This housing sits on the forearm shell of a prosthetic hand and holds the parts that adjust its pull lines. It slides forward into a dovetail slot, 32 mm wide at the mouth, 6 mm deep, with flanks undercut 25 degrees and a closed front end.

Datum is the slot's floor and centreline. Inside go two sliders, each with 8.6 mm of travel along the arm. One is 33 x 18 x 8.4 mm, centred 4 mm to the left and 8.4 mm up. The other is 38 x 8.4 x 8.8 mm, centred 19.1 mm to the right and 16.9 mm up. A balance bar, 34 mm wide and 8 mm thick, rocks 30 degrees on the first slider, centred 5 mm to the left, its underside 12.7 mm up.

Countersunk 4 mm screws with 8 mm heads draw the sliders back: two on the first, 9.6 mm apart, one on the second. The lines leave forward and pull 142 N and 36 N. We need 20 a year.

All the pull arrives as screw heads pressing on the rear wall, so that wall is 3.2 mm thick and is printed solid. The side walls are 1.8 mm on the left and 1.6 mm on the right, beside the narrow slider. The front is open, so the lines leave straight and the sliders go in from there.

The box is 47 mm long, which leaves 43.8 mm inside. The wide slider needs 33 + 8.6 = 41.6 mm. The narrow one needs 38 + 8.6 = 46.6 mm, so at its foremost it stands 2.8 mm out of the open front. Each slider has its own guide with 0.3 mm of play a side, and a 1.2 mm divider keeps the rocking bar off the narrow one. The wide slider's channel is sunk into the foot and its neck, which keeps the box low.

The foot has 0.3 mm of play a side and tapers at its front end to find the slot. It bears on the slot's closed end with 178 N over about 155 mm², or 1.1 MPa.

I print it in PLA, standing on the rear wall. Guides and dovetail then rise upright and need no supports.

The part in CadQuery (millimetres):

```python
"""Tensioner box. x points forward, y left and z up; the slot's floor lies at z = 25.6, its centreline at y = 0 and its closed end at x = -47."""

import math
import cadquery as cq

SIDE_PLAY = 0.3
LEAD_IN, EDGE_R = 0.4, 0.8
SCREW_HEAD_D = 8
CLEARANCE_D = 4.5
HEAD_PROUD = 0.6
CUFF_TOP = 25.6
DOVETAIL_HALF, DOVETAIL_H, DOVETAIL_ANGLE, DOVETAIL_LAND = 16, 6, 25, 0.8
BOX_REAR, BOX_L, BOX_W, BOX_UNDER, BOX_TOP = -94, 47, 50.4, 36, 49
BOX_WALL, BOX_BACK, BOX_DIVIDER = 1.8, 3.2, 1.2
BOX_FRONT, BOX_FLOOR, BOX_CEILING = BOX_REAR + BOX_L, BOX_UNDER + BOX_WALL, BOX_TOP - BOX_WALL
SWIVEL_Y, SWIVEL_Z, SWIVEL_SCREW_PITCH = 4, 34, 9.6
THUMB_SLIDER_Y, THUMB_SLIDER_Z = -19.1, (BOX_FLOOR + BOX_CEILING) / 2
TENSION_SCREWS = [*((SWIVEL_Y + s * SWIVEL_SCREW_PITCH / 2, SWIVEL_Z) for s in (1, -1)), (THUMB_SLIDER_Y, THUMB_SLIDER_Z)]
SWIVEL_SIZE, THUMB_SLIDER_SIZE = (33, 18, 8.4), (38, 8.4, 8.8)
REAR_FACE = cq.Plane(origin=(BOX_REAR, 0, 0), xDir=(0, 1, 0), normal=(-1, 0, 0))  # its local y points down


def dovetail(x, play):
    """The dovetail's section at x; upright lands blunt both ends of each flank."""
    low, high = DOVETAIL_LAND, DOVETAIL_H - DOVETAIL_LAND
    half = lambda z: DOVETAIL_HALF - play + (high - min(max(z, low), high)) * math.tan(math.radians(DOVETAIL_ANGLE))
    levels = (0, low, high, DOVETAIL_H)
    return cq.Wire.makePolygon(
        [cq.Vector(x, side * half(z), CUFF_TOP + z) for side in (1, -1) for z in levels[::side]], close=True
    )


divider = THUMB_SLIDER_Y + THUMB_SLIDER_SIZE[1] / 2 + SIDE_PLAY + BOX_DIVIDER
tongue = cq.Workplane("XY", origin=(BOX_REAR, 0, CUFF_TOP)).box(
    BOX_L, 2 * (DOVETAIL_HALF - SIDE_PLAY), BOX_UNDER - CUFF_TOP, centered=(False, True, False)
)
box = (
    cq.Workplane("XY", origin=(BOX_REAR, 0, BOX_UNDER))
    .box(BOX_L, BOX_W, BOX_TOP - BOX_UNDER, centered=(False, True, False))
    .edges("|X")
    .fillet(EDGE_R)
    .union(tongue)
    .faces("<X")
    .edges()
    .chamfer(LEAD_IN)
)
sections = [dovetail(x, play) for x, play in ((BOX_REAR, SIDE_PLAY), (BOX_FRONT - 1, SIDE_PLAY), (BOX_FRONT, SIDE_PLAY + 0.6))]
box = box.union(cq.Workplane(obj=cq.Solid.makeLoft(sections, True)))

# the whippletree's room, the swivel slider's channel under it, and the thumb slider's own guide
inside = cq.Workplane("YZ", origin=(BOX_REAR + BOX_BACK, 0, 0))
box = box.cut(
    inside.moveTo(divider, BOX_FLOOR)
    .rect(BOX_W / 2 - BOX_WALL - divider, BOX_CEILING - BOX_FLOOR, centered=False)
    .extrude(BOX_L)
)
for y, z, (_, wide, high) in ((SWIVEL_Y, SWIVEL_Z, SWIVEL_SIZE), (THUMB_SLIDER_Y, THUMB_SLIDER_Z, THUMB_SLIDER_SIZE)):
    box = box.cut(inside.moveTo(y, z).rect(wide + 2 * SIDE_PLAY, high + 2 * SIDE_PLAY).extrude(BOX_L))

result = (
    box.copyWorkplane(cq.Workplane(REAR_FACE))
    .pushPoints([(y, -z) for y, z in TENSION_SCREWS])
    .cskHole(CLEARANCE_D, SCREW_HEAD_D - 2 * HEAD_PROUD, 90, depth=BOX_BACK)
)
```
